- Carries a curved screen in front of the driver on a moving simulator.
- Datum: centre of the screen's curve, seen from above; angles from straight ahead.
- It rests on two upright 40 mm posts, 1,199 mm out at 41° to each side, and is fixed to them.
- On it stand a rolled back panel, 405 mm high, with its outer face 1,235 mm out, and a steel upright at each end of the panel, from 1,185 to 1,235 mm out. They span 28° to each side, plus 30 mm.
- The screen hangs on the panel, just above the bar.
- Load: 19 kg of screen and housing, with shaking that adds about a third.
- 80 a year.

The posts stand farther apart than the screen's housing, and everything follows one curve. So the bar is a flat arc, laser-cut from 12 mm S235 plate, which needs no bending.

It runs from 1,168 to 1,238 mm out. That covers the posts and leaves 3 mm beyond the back panel for a weld. It reaches 43.5° to each side, just past the posts, with 8 mm radii at the corners where people pass.

The bar itself weighs 12 kg, so the shaken load is 31 × 9.81 × 1.35 = 410 N. Over the 1,574 mm between posts that makes 81 N m, or 48 MPa in the plate alone. Strength is ample, but the bare plate would sag 10 mm or more, since it also bows out ahead of its posts. The 405 mm high panel, welded along it, acts as the deep part of the beam and takes most of that out.

The model, in build123d:

```python
"""Screen bar. Origin at the centre of the screen's curve."""

from math import cos, radians, sin
from build123d import *

PLATE_T = 12
BAR_IN, BAR_OUT, BAR_HALF = 1168, 1238, 43.5


def polar(r, angle, across=0):
    """The point r out along a bearing, and so far to its left."""
    a = radians(angle)
    return r * cos(a) - across * sin(a), r * sin(a) + across * cos(a)


def band(inner, outer, half):
    """Part of a ring about the origin, `half` degrees to each side of +x."""
    with BuildSketch() as sketch:
        with BuildLine():
            ThreePointArc(polar(inner, -half), (inner, 0), polar(inner, half))
            Line(polar(inner, half), polar(outer, half))
            ThreePointArc(polar(outer, half), (outer, 0), polar(outer, -half))
            Line(polar(outer, -half), polar(inner, -half))
        make_face()
    return sketch.sketch


with BuildPart() as bar:
    with BuildSketch() as plate:
        add(band(BAR_IN, BAR_OUT, BAR_HALF))
        fillet(plate.vertices(), 8)
    extrude(amount=PLATE_T)

result = bar.part
```
